We need the lower shell of an unmanned survey catamaran. It must float 50 kg in under 300 mm of water, in salt and sun. Datum: x aft of amidships, y off the centreline, z above the ground.

- Deck: level 15 mm flange at z 322, outside a wall that reaches x -498 and 497, y ±368. 4 mm dowels at x -410 and 477, y ±60, and at x 0, y ±377.
- Feet, 35 high: fittings with 12 mm spigots at x -171, -121, 152 and 202, y ±262.
- Payload rails, 15 kg: 12 mm spigots at x -165, 195 and 410, y ±105, z 268.
- Payload socket: 16 mm, at x 335 on the centreline, z 268.
- Thrusters, 97 across: x 388 to 503, y ±262, z 71. Their M8 studs enter the stern at z 152 and 232, on a face raked 3.5°.

Forty a year.

The shape is two slim hulls joined by a tunnel roof, with a flange all round. ASA stands sun and salt, and at forty a year it can be formed over a routed tool.

The roof at z 268 and the keels at z 35 make a tunnel 233 deep and only 304 wide. A draped sheet would thin at the roof, so 7 mm sheet is blown to a bubble and a plug carries its middle down. The mean wall is 3 mm. Tunnel sides, outer sides and transoms all narrow toward the keel, so the shell comes off its tool.

Each keel has a flat about 30 wide, enough for the feet's 12 mm spigots. The lower body ends ahead of the thruster and a flat passes above it at about z 130, which leaves the duct open water in front. Fourteen 12.5 mm holes take the spigots, four of 8.5 the studs and one of 16.5 the socket. The dowel holes are 3.95, a press fit.

The part in CadQuery (millimetres):

```python
"""Hull."""

import math
import cadquery as cq

WALL = 3
JOINT_Z = 322  # middle of the glue line between hull and deck
FLANGE, FLANGE_BLEND, GLUE = 15, 5, 0.1  # deck and hull end in level flanges, which are dowelled, clamped and glued face to face
RIM_DRAFT = 3
RIM_IN = 3.3
RIM_HIGH = 16
HULL_Y = 262  # centre of each hull
KEEL_Z = 35
CHINE_Z = 133
TUNNEL_Z = 268
TRANSOM_X, TRANSOM_RAKE = 494, 3.5
STEP_X, STEP_Z = 392, 128  # where the flat over each thruster begins
BLEND_STEP = 9  # degrees that a blend turns from one ruled strip to the next
PLAN = [(-400, 100, 10), (-400, 129, 14), (-498, 215, 14), (-498, 284, 16), (-405, 342, 200), (-170, 366, 200),
        (164, 368, 200), (285, 364, 200), (497, 353, 200), (497, 222, 24), (467, 140, 24)]
UP, DOWN = cq.Vector(0, 0, 1), cq.Vector(0, 0, -1)


def tan(degrees):
    return math.tan(math.radians(degrees))


def sin(degrees):
    return math.sin(math.radians(degrees))


def cos(degrees):
    return math.cos(math.radians(degrees))


def transom(y, z):
    return TRANSOM_X - (JOINT_Z - z) * tan(TRANSOM_RAKE), y, z


def parallel(corners, by):
    """A starboard half outline moved outward; it meets the centreline square at both ends."""
    path = [cq.Vector(x, y, 0) for x, y in [(corners[0][0], 0), *(c[:2] for c in corners), (corners[-1][0], 0)]]
    outward = [UP.cross((b - a).normalized()) for a, b in zip(path, path[1:])]
    moved = [p + (m + n) * (by / (1 + m.dot(n))) for p, m, n in zip(path[1:], outward, outward[1:])]
    return [(p.x, p.y, *c[2:]) for p, c in zip(moved, corners)]


def plan_line(by, z):
    return [((x, y, z), blend) for x, y, blend in parallel(PLAN, by)]


def rim_line(z):
    return plan_line(-RIM_IN - (JOINT_Z - z) * tan(RIM_DRAFT), z)


def past_centre(line):
    """A starboard line closed just beyond the centreline."""
    (a, _), (b, _) = line[0], line[-1]
    beyond = a[0] + 340
    return [((a[0], beyond, a[2]), 12), *line, ((b[0], beyond, b[2]), 12)]


HULL_LINES = [
    (0, past_centre(rim_line(JOINT_Z - GLUE / 2 - WALL))),
    (6, past_centre(rim_line(JOINT_Z - RIM_HIGH))),
    (18, past_centre([((-386, 100, TUNNEL_Z), 12), ((-386, 138, TUNNEL_Z), 18), ((-483, 226, TUNNEL_Z), 18), ((-483, 284, TUNNEL_Z), 18), ((-394, 336, TUNNEL_Z), 200),
                      ((-170, 360, TUNNEL_Z), 200), ((164, 362, TUNNEL_Z), 200), ((285, 358, TUNNEL_Z), 200), (transom(346, TUNNEL_Z), 200), (transom(218, TUNNEL_Z), 26),
                      ((460, 140, TUNNEL_Z), 26)])),
    (22, [((-130, 152, TUNNEL_Z), 60), ((-260, 154, TUNNEL_Z), 200), ((-365, 168, 258), 200), ((-468, 234, 232), 18), ((-468, 283, 232), 18), ((-383, 333, 232), 200),
          ((-170, 358, 232), 200), ((164, 360, 232), 200), ((285, 356, 232), 200), (transom(342, 232), 200), (transom(216, 232), 28), ((434, 154, TUNNEL_Z), 200),
          ((330, 152, TUNNEL_Z), 50)]),
    (12, [((-130, 169, 136), 60), ((-240, 174, 141), 200), ((-345, 196, 149), 200), ((-427, 245, 157), 16), ((-427, 279, 157), 16), ((-350, 322, 149), 200),
          ((-170, 349, 138), 200), ((164, 352, CHINE_Z), 200), ((285, 347, CHINE_Z), 200), (transom(330, CHINE_Z), 200), (transom(216, CHINE_Z), 28), ((432, 170, CHINE_Z), 200),
          ((330, 167, CHINE_Z), 50)]),
    (8, [((-130, 181, 128), 60), ((-238, 186, 133), 200), ((-339, 206, 141), 200), ((-416, 249, 148), 14), ((-416, 275, 148), 14), ((-344, 312, 141), 200),
         ((-170, 337, 130), 200), ((164, 340, 125), 200), ((280, 335, 125), 200), ((STEP_X, 320, STEP_Z), 30), ((STEP_X, 204, STEP_Z), 24), ((345, 187, 126), 200),
         ((295, 180, 125), 30)]),
    (60, [((-130, 212, 72), 40), ((-215, 215, 74), 200), ((-295, 229, 78), 200), ((-360, 251, 80), 12), ((-360, 273, 80), 12), ((-297, 294, 78), 200),
          ((-165, 309, 73), 200), ((140, 311, 72), 200), ((240, 309, 72), 200), ((312, 302, 72), 24), ((312, 222, 72), 22), ((272, 215, 72), 200),
          ((232, 212, 72), 20)]),
    (9, [((-130, 238, KEEL_Z), 30), ((-190, 238, KEEL_Z), 200), ((-228, 241, KEEL_Z), 200), ((-258, 251, KEEL_Z), 10), ((-258, 273, KEEL_Z), 10), ((-228, 283, KEEL_Z), 200),
         ((-165, 286, KEEL_Z), 200), ((130, 286, KEEL_Z), 200), ((215, 286, KEEL_Z), 200), ((260, 285, KEEL_Z), 14), ((260, 239, KEEL_Z), 14), ((230, 238, KEEL_Z), 200),
         ((200, 238, KEEL_Z), 15)]),
    (0, [((x, HULL_Y + y, KEEL_Z), 8) for x, y in [(-130, -6), (-185, -6), (-215, -5), (-232, -3), (-232, 3), (-215, 5), (-165, 6), (130, 6), (205, 6),
                                                   (238, 5), (238, -5), (222, -6), (198, -6)]]),
]


def blended(corners, blends, ways=None):
    """Poles of straights and corner blends in turn: round a closed line, or across lines that run the given ways."""
    poles = []
    for k, (p, blend) in enumerate(zip(corners, blends)):
        turn = [p]
        if blend:
            legs = [corners[k - 1] - p, corners[(k + 1) % len(corners)] - p]
            lengths = [(leg.cross(ways[k]) if ways else leg).Length for leg in legs]
            blend = min(blend, 0.65 * min(lengths)) if ways else blend
            shares = [0.47 if blends[n % len(blends)] else 0.65 for n in (k - 1, k + 1)]
            a, b = (p + leg * min(blend / length, share) for leg, length, share in zip(legs, lengths, shares))
            turn = [a, p, b]
        poles += [(poles[-1] + turn[0]) / 2, *turn] if poles else turn
    return poles if ways else poles + [(poles[-1] + poles[0]) / 2, poles[0]]


def across(net, change):
    """Applies a change to every row of a net, then to every column."""
    return list(zip(*map(change, zip(*map(change, net)))))


def to_points(row):
    return [(row[k - 1] + p * 2 + row[k + 1]) / 4 if k % 2 else p for k, p in enumerate(row)]


def to_poles(row):
    return [p * 2 - (row[k - 1] + row[k + 1]) / 2 if k % 2 else p for k, p in enumerate(row)]


def headings(row):
    poles = to_poles(row)
    legs = [(b - a).normalized() for a, b in zip(poles, poles[1:])]
    closed = (row[0] - row[-1]).Length < 1e-6
    legs = [legs[-1 if closed else 0], *legs, legs[0 if closed else -1]]
    return [row[k + 1] - row[k - 1] if k % 2 else legs[k] + legs[k + 1] for k in range(len(row))]


def line_poles(line):
    return line if isinstance(line[0], cq.Vector) else blended([cq.Vector(*p) for p, _ in line], [blend for _, blend in line])


def flange_edge(close, z):
    """Poles of the line that runs at an even distance outside the plan."""
    points = to_points(line_poles(close(plan_line(0, z))))
    return to_poles([p + UP.cross(way.normalized()) * FLANGE for p, way in zip(points, headings(points))])


def flanged(lines, close):
    """A shell's lines with the joint's flange before them."""
    root = lines[0][1]
    (_, _, z), _ = root[0]
    return [(0, flange_edge(close, z)), (FLANGE_BLEND, root), *lines[1:]]


HULL_SHELL = flanged(HULL_LINES, past_centre)


def curves(poles):
    return [cq.Edge.makeBezier(list(poles[k:k + 3])) for k in range(0, len(poles) - 1, 2)]


def skin(lines, lift):
    """Poles of the smooth surface over a set of lines, lifted inward, square to itself."""
    rows = [line_poles(line) for _, line in lines]
    ways = [[way.normalized() for way in headings(to_points(row))] for row in rows]
    columns = [blended(column, [blend for blend, _ in lines], way) for column, way in zip(zip(*rows), zip(*ways))]
    points = across(list(zip(*columns)), to_points)
    along, over = map(headings, points), zip(*map(headings, zip(*points)))
    net = across([[p + v.cross(u).normalized() * lift for p, u, v in zip(*row)] for row in zip(points, along, over)], to_poles)
    strips = [net[0]]
    for line in range(1, len(lines) - 1):
        k = 4 * line - 2
        turn = max(math.degrees((c[k + 1] - c[k]).cross(way).getAngle((c[k + 2] - c[k + 1]).cross(way))) for c, way in zip(columns[::2], ways[line][::2]))
        count = max(2, round(min(10, 2 * lines[line][0], turn / BLEND_STEP)))
        strips += [[a * (1 - t) ** 2 + b * (2 * t * (1 - t)) + c * t ** 2 for a, b, c in zip(*net[k:k + 3])] for t in (n / count for n in range(count + 1))]
    return strips + [net[-1]]


def band(a, b):
    """Ruled faces between two rows of poles."""
    return [cq.Face.makeRuledSurface(p, q) for p, q in zip(curves(a), curves(b))]


def patches(rows):
    """The faces of a skin, with the flat that closes its last line."""
    return [face for a, b in zip(rows, rows[1:]) for face in band(a, b)] + [cq.Face.makeFromWires(cq.Wire.assembleEdges(curves(rows[-1])))]


def sewn(faces):
    return cq.Solid.makeSolid(cq.Shell.makeShell(faces))


def layer(lines, low, high):
    """The solid between two lifts of a skin."""
    a, b = skin(lines, low), skin(lines, high)
    return sewn(patches(a) + patches(b) + band(a[0], b[0]))


def both_sides(starboard):
    """The faces of a solid to starboard of the centreline, and their port twins."""
    centre = cq.Face.makePlane(3000, 3000, cq.Vector(0, 0, 0), cq.Vector(0, 1, 0))
    faces = [face for face in starboard.split(centre).Faces() if face.Center().y > 0.01]
    return faces + [face.mirror("XZ") for face in faces]


def pair(x, y, z):
    """A point and its twin on the port side."""
    return [(x, -y, z), (x, y, z)]


SIDES = (-1, 1)
DOWEL_TIGHT = 3.95
DOWEL_OUT = 10
DOWELS = [p for x, y in [(PLAN[0][0] - DOWEL_OUT, 60), (0, (PLAN[5][1] + PLAN[6][1]) / 2 + DOWEL_OUT), (PLAN[-1][0] + DOWEL_OUT, 60)]
          for p in pair(x, y, JOINT_Z - GLUE / 2 - WALL)]
FOOT_X = (-146, 177)
FOOT_BOLTS = [(x + bolt, side * HULL_Y, KEEL_Z) for side in SIDES for x in FOOT_X for bolt in (-25, 25)]
SPIGOT_HOLE = 12.5
STRUT_BOLT_Z = (152, 232)
STRUT_BOLTS = [p for z in STRUT_BOLT_Z for p in pair(*transom(HULL_Y, z))]
STUD_HOLE = 8.5
PLUG_HOLE = 16
RAIL_Y = 105
PAYLOAD_SOCKET = (335, 0, TUNNEL_Z)
POST_X = (-165, 195, 410)
PLATE_POSTS = [p for x in POST_X for p in pair(x, RAIL_Y, TUNNEL_Z)]


def hull_holes():
    """Each hole's place on the outside, the way out, and its diameter."""
    aft = cq.Vector(cos(TRANSOM_RAKE), 0, -sin(TRANSOM_RAKE))
    groups = [(FOOT_BOLTS + PLATE_POSTS, DOWN, SPIGOT_HOLE), (STRUT_BOLTS, aft, STUD_HOLE), ([PAYLOAD_SOCKET], DOWN, PLUG_HOLE + 0.5),
              (DOWELS, DOWN, DOWEL_TIGHT)]
    return [(cq.Vector(*place), out, d) for places, out, d in groups for place in places]


def drills(holes):
    return [cq.Solid.makeCylinder(d / 2, WALL + 4, place - out * (WALL + 2), out) for place, out, d in holes]


hull = sewn(both_sides(layer(HULL_SHELL, 0, WALL))).clean()
hull = hull.cut(*drills(hull_holes()))

result = cq.Workplane(obj=hull)
```
